- The fork of a robot's wrist: it tilts ±125° about axis z and carries the tool's drive along x. Datum: where these axes cross.
- The wrist body stands between its legs, from z −56 to 56.
- Lower leg: a reducer case with a Ø158 body; its flange meets the fork at z −86, with sixteen M8 on Ø175.
- Upper leg: a 75 × 105 × 16 bearing at z 70 to 86 on a Ø80 pivot, fitted last, with an 80 × 100 × 7 seal below.
- At x 106: an upright bearing cartridge, Ø55.01 from z 34 to 72, locked by an M6 set screw from the side at z 43.
- On both upright axes: Ø110 gears at z 92 to 105.
- Front: a reducer with a Ø134 body at x 142, fourteen M6 on Ø150.
- Loads: 900 N m across z, 2,000 N m about z in stops.
- Coolant, IP67; 2,000 a year.

Gears in one leg, a reducer in the other and a third opening in front make a hollow shape with few flat walls. Ductile iron, sand-cast round two inner cores, gives it in one piece. It slips over the wrist body from the front, and the pivot follows through the upper leg's bore, which is nowhere narrower than Ø86.

The two legs hold the fork about 0.16 m apart, so 900 N m puts some 5.6 kN on the upper bearing. That only works if both seats share one axis. After milling, the Ø158 and Ø105 seats are therefore ground in line.

The gear rooms are Ø115, 2.5 mm clear of the teeth, with walls of 11.5 mm at the sides. The upper face is flat at z 108, with an O-ring groove round both rooms for a screwed cover. The cartridge is pressed into a Ø54.99 bore. Threaded M6 ports let grease into the closed rooms. The ring of the lower leg is 17 mm thick round the reducer.

The model, in CadQuery:

```python
"""Tilt housing."""

import math
import cadquery as cq

PITCH = {5: 0.8, 6: 1, 8: 1.25}
TAP_DRILL = {5: 4.2, 6: 5, 8: 6.8}
LEAD_IN = 0.5
PRESS = 0.02  # interference of a hub on its shaft
BEARING_FIT = 0.01  # k5 journal
RING_PLAY = 0.02  # G7 seat of a thin bearing, which keeps its clearance

PIVOT_SEAL_OUTSIDE, PIVOT_SEAL_WIDTH = 100, 7
GROOVE_W = 2.4
GROOVE_H = 1.6

J5_CIRCLE = 175  # sixteen screws, sunk in the steel case, hold 4800 Nm by friction
R5_BODY_D = 158
R6_BODY_D = 134
MODULE = 2
J6_SPUR_TEETH = 53
LAY_X = MODULE * J6_SPUR_TEETH  # from the J5 axis to the second upright shaft

BODY_BOTTOM = -52
CARTRIDGE_D = 55
CARTRIDGE_SEAT = CARTRIDGE_D + BEARING_FIT - PRESS
JOURNAL_Z = (70, 86)
RING_Z, LEG_Z, LEG_FLOOR, NOSE_X = (BODY_BOTTOM - 34, -56), (60, 108), 90, 142
LEG_HALF, COVER_SCREWS = 69, 56
PIVOT_SEAL_Z = JOURNAL_Z[0] - 0.5
LEG_ROOM = MODULE * (J6_SPUR_TEETH + 2) + 5
COVER_SEAL_R, WAIST_R = LEG_ROOM / 2 + 5.5, 10
WAIST_ANGLE = math.degrees(math.acos(LAY_X / 2 / (COVER_SEAL_R + WAIST_R)))


def polar(radius, angle):
    return radius * math.cos(math.radians(angle)), radius * math.sin(math.radians(angle))


J6_CASE_SPOTS = [polar(75, 22.5 * k) for k in range(16) if k % 8 != 4]  # none over the upright shaft
WAIST = polar(COVER_SEAL_R + WAIST_R, WAIST_ANGLE)


def disc(d, low, high, x=0):
    """An upright cylinder between two heights."""
    return cq.Workplane("XY", origin=(x, 0, low)).circle(d / 2).extrude(high - low)


def blend(casting, feature, radius):
    """Adds a feature and rounds the corner in which it meets the rest."""
    joined = casting.union(feature)
    old = cq.Compound.makeCompound(casting.edges().vals() + feature.edges().vals())
    corner = [
        edge
        for edge in joined.edges().vals()
        if old.distance(cq.Vertex.makeVertex(*edge.positionAt(0.4).toTuple())) > 0.001
    ]
    return joined.newObject(corner).fillet(radius)


def seat(d, mouth, floor, plane="XZ", x=0):
    """A machined bore with a lead-in, turned about the plane's y axis."""
    r, eased = d / 2, mouth + math.copysign(LEAD_IN, floor - mouth)
    return (
        cq.Workplane(plane, origin=(x, 0, 0))
        .polyline([(0, mouth), (r + LEAD_IN, mouth), (r, eased), (r, floor), (0, floor)])
        .close()
        .revolve(360, (0, 0, 0), (0, 1, 0))
    )


def tap(spots, size, depth, through=False):
    """Threads at the spots of a workplane, with the tap drill running on below them."""
    drilled = depth + (4 if through else 2) * PITCH[size]
    return spots.cboreHole(TAP_DRILL[size], size, depth, drilled)


def tilt_casting():
    low, top = RING_Z[0], LEG_Z[1]
    casting = (
        cq.Workplane("XZ")
        .moveTo(0, low)
        .lineTo(96, low)
        .lineTo(96, RING_Z[1] - 5)
        .tangentArcPoint((91, RING_Z[1]), relative=False)
        .lineTo(0, RING_Z[1])
        .close()
        .revolve(360, (0, 0, 0), (0, 1, 0))
    )
    floor = (
        cq.Workplane("XY", origin=(0, 0, low + 4))
        .polyline([(10, -94), (NOSE_X - 4, -70), (NOSE_X - 4, 70), (10, 94)])
        .close()
        .extrude(RING_Z[1] - 1 - (low + 4))
        .faces("|Z")
        .edges()
        .fillet(5)
    )
    casting = blend(casting, floor, 2.5)

    nose = (
        cq.Workplane("YZ", origin=(121, 0, 0))
        .circle(83)
        .extrude(NOSE_X - 121)
        .faces("<X")
        .edges()
        .fillet(5)
    )
    wall_outline = (
        cq.Sketch()
        .polygon([(-70, low + 5), (70, low + 5), (82, 0), (62, 92), (-62, 92), (-82, 0), (-70, low + 5)])
        .vertices("<Y")
        .fillet(8)
        .reset()
        .vertices("<X or >X")
        .fillet(80)
        .reset()
    )
    wall = (
        cq.Workplane("YZ", origin=(122, 0, 0))
        .placeSketch(wall_outline)
        .extrude(NOSE_X - 3 - 122)
        .faces("|X")
        .edges()
        .fillet(4)
    )
    boss = disc(72, -42, 70, LAY_X).faces("<Z").edges().fillet(14)  # boss of the upright shaft
    neck = (
        cq.Workplane("XY", origin=((NOSE_X - 5 - 61) / 2, 0, LEG_Z[0]))
        .placeSketch(cq.Sketch().rect(NOSE_X - 5 + 61, 122).vertices().fillet(44).reset())
        .extrude(95 - LEG_Z[0])
        .faces("|Z")
        .edges()
        .fillet(6)
    )
    casting = casting.union(nose).union(wall).union(boss).union(neck)

    leg = (
        cq.Workplane("XY", origin=(LAY_X / 2, 0, 85))
        .placeSketch(cq.Sketch().rect(LAY_X + 2 * LEG_HALF, 2 * LEG_HALF).vertices().fillet(22).reset())
        .extrude(top + 10 - 85)
        .faces("|Z")
        .edges()
        .fillet(4)
    )
    casting = blend(casting, leg, 2.5)
    casting = casting.cut(cq.Workplane("XY", origin=(0, 0, top)).rect(400, 400).extrude(20))

    for x, cored in ((0, 86), (LAY_X, 47)):
        casting = casting.cut(disc(LEG_ROOM, LEG_FLOOR, top, x))  # gear room
        casting = casting.cut(disc(cored, 0, top, x))
    return (
        casting.cut(disc(58, -32, 29, LAY_X).faces("<Z").edges().fillet(6))
        .cut(cq.Workplane("YZ", origin=(LAY_X, 0, 0)).circle(57 / 2).extrude(NOSE_X + 10 - LAY_X))
        .cut(disc(R5_BODY_D - 8, low, RING_Z[1]))
    )


def cover_seal(wider=0):
    """The line of the O-ring round both spur gears."""
    r, waist = COVER_SEAL_R + wider, WAIST[1] - WAIST_R + wider
    x, y = polar(r, WAIST_ANGLE)
    return (
        cq.Workplane("XY", origin=(0, 0, LEG_Z[1]))
        .moveTo(x, y)
        .threePointArc((-r, 0), (x, -y))
        .threePointArc((LAY_X / 2, -waist), (LAY_X - x, -y))
        .threePointArc((LAY_X + r, 0), (LAY_X - x, y))
        .threePointArc((LAY_X / 2, waist), (x, y))
        .close()
    )


housing = (
    tilt_casting()
    .cut(seat(R5_BODY_D, *RING_Z))
    .cut(seat(105 + RING_PLAY, LEG_FLOOR, PIVOT_SEAL_Z))
    .cut(seat(PIVOT_SEAL_OUTSIDE, PIVOT_SEAL_Z, PIVOT_SEAL_Z - PIVOT_SEAL_WIDTH))
    .cut(seat(61, LEG_FLOOR, 72, x=LAY_X))
    .cut(seat(CARTRIDGE_SEAT, 72, 28, x=LAY_X))
    .cut(seat(R6_BODY_D, NOSE_X, NOSE_X - 4, "YX"))
)

groove = cover_seal(GROOVE_W / 2).extrude(-GROOVE_H).cut(cover_seal(-GROOVE_W / 2).extrude(-GROOVE_H))
housing = housing.cut(groove)

# threads for the cases of both reducers
ring_face = cq.Workplane(cq.Plane((0, 0, RING_Z[0]), (*polar(1, -60), 0), (0, 0, -1)))
housing = tap(housing.copyWorkplane(ring_face).polarArray(J5_CIRCLE / 2, 11.25, 360, 16), 8, 18)
nose_face = cq.Workplane("YZ", origin=(NOSE_X, 0, 0))
housing = tap(housing.copyWorkplane(nose_face).pushPoints(J6_CASE_SPOTS), 6, 15)

# threads for the gear cover
cover_spots = [(x, y) for x in (-COVER_SCREWS, LAY_X / 2, LAY_X + COVER_SCREWS) for y in (-COVER_SCREWS, COVER_SCREWS)]
leg_face = cq.Workplane("XY", origin=(0, 0, LEG_Z[1]))
housing = tap(housing.copyWorkplane(leg_face).pushPoints(cover_spots), 5, 10)

# M6 threads at (z, x) through the walls that look toward +y
for y, wall_t, spots in (
    (LEG_HALF, LEG_HALF - LEG_ROOM / 2, [(97, 0), (97, LAY_X)]),
    (36, 7, [(-15, LAY_X), (15, LAY_X)]),
    (36, 36 - CARTRIDGE_D / 2, [(43, LAY_X)]),
):
    side = cq.Workplane("ZX", origin=(0, y, 0))
    housing = tap(housing.copyWorkplane(side).pushPoints(spots), 6, wall_t + 0.5, through=True)

result = housing
```
